This insulator brings one 10 kV phase out of an oil-filled tank, with a 75 kV impulse level and at least 300 mm of surface path in air. Measured from the top of the 6 mm steel cover, which has a 74 mm hole, it sits on a flat gasket squeezed to 3.2 mm and is held down by clamps on four M10 studs on a 123 mm circle; a cap with a 46 to 60 mm ring gasket closes it 225 mm up. A 12 mm stem runs through it, with a cross key of 44 × 20 mm at the foot that must not turn, and oil must rise past the stem to the cap. 900 a year.

Porcelain withstands weather, hot oil and surface discharge. It is turned and slotted while leather-hard, then glazed and fired, and the gasket seats are ground because fired faces are not flat enough to seal.

A 70 mm tail passes the cover's hole with 2 mm all round and reaches 61 mm below the cover, keeping the live key away from earthed steel. The 105 mm collar fits inside the studs, whose inner edges are 113 mm apart, and gives the clamps a shoulder 22 mm high.

Above it, a 76 mm neck carries three drooping sheds of 140 mm. They stretch the surface path from clamp to cap to over 350 mm. The sheds are wider than the collar, so the clamps must come in halves from the side.

The 30 mm bore leaves 9 mm of oil round the stem. A slot across the foot, 21 wide and 6 deep, holds the key and leaves the bore open on both sides of it.

The part in OpenSCAD (millimetres):

```openscad
// HV porcelain. z = 0 is the collar's underside, 3.2 mm above the cover's top.

$fn = 192;

PORCELAIN_BORE = 30;
KEY_SLOT = [21, 6];
ENTRY_D = 90;
HV_TAIL = [70, 70];
HV_COLLAR = [105, 22];
HV_NECK = 76;
HV_TOP = 222;
HV_SHEDS = [[140, 75], [140, 125], [140, 175]];
CROWN_GASKET = [46, 60];

ARC_STEPS = 16;

function unit(v) = v / norm(v);

// The arc of radius r that rounds corner p between its neighbours a and b.
function fillet(a, p, b, r) =
    let (
        u = unit(a - p),
        v = unit(b - p),
        half = acos(u * v) / 2,
        centre = p + unit(u + v) * r / sin(half),
        start = p + u * r / tan(half) - centre,
        from = atan2(start[1], start[0]),
        sweep = sign(cross(-u, v)) * (180 - 2 * half)
    )
    [for (i = [0 : ARC_STEPS])
        let (t = from + sweep * i / ARC_STEPS)
        centre + r * [cos(t), sin(t)]];

function corner(p) = [p[0], p[1]];

// Outline of corners [r, z], or [r, z, fillet].
function outline(profile) =
    let (n = len(profile))
    [for (i = [0 : n - 1])
        let (p = profile[i])
        each len(p) < 3
            ? [p]
            : fillet(corner(profile[(i + n - 1) % n]), corner(p),
                     corner(profile[(i + 1) % n]), p[2])];

// Revolves corners [r, z], or [r, z, fillet], about z.
module turned(profile) {
    rotate_extrude()
        polygon(outline(profile));
}

// The outline of drooping sheds on a core of this diameter, from the lowest up.
function sheds(core, rows, rise) =
    [for (row = rows)
        let (d = row[0], z = row[1])
        each [[core / 2, z + 10, 4], [d / 2, z - 1, 3],
              [d / 2, z + 9, 4], [core / 2, z + rise, 6]]];

module hv_porcelain_body() {
    bore = PORCELAIN_BORE / 2;
    tail_r = HV_TAIL[0] / 2;
    under = HV_TAIL[1];
    collar_r = HV_COLLAR[0] / 2;
    collar_h = HV_COLLAR[1];
    crown = CROWN_GASKET[1] / 2 + 3;
    skirt = sheds(HV_NECK, HV_SHEDS, 28);

    // The top shed runs straight into the crown, without its last corner.
    turned([
        [bore, -under], [tail_r, -under], [tail_r, 0],
        [collar_r, 0], [collar_r, collar_h], [HV_NECK / 2, collar_h, 2],
        each [for (i = [0 : len(skirt) - 2]) skirt[i]],
        [crown, HV_TOP - 16, 6], [crown, HV_TOP], [bore, HV_TOP]
    ]);
}

foot = -HV_TAIL[1];

difference() {
    hv_porcelain_body();
    // Key slot across the foot
    translate([-ENTRY_D / 2, -KEY_SLOT[0] / 2, foot - 1])
        cube([ENTRY_D, KEY_SLOT[0], KEY_SLOT[1] + 1]);
}
```
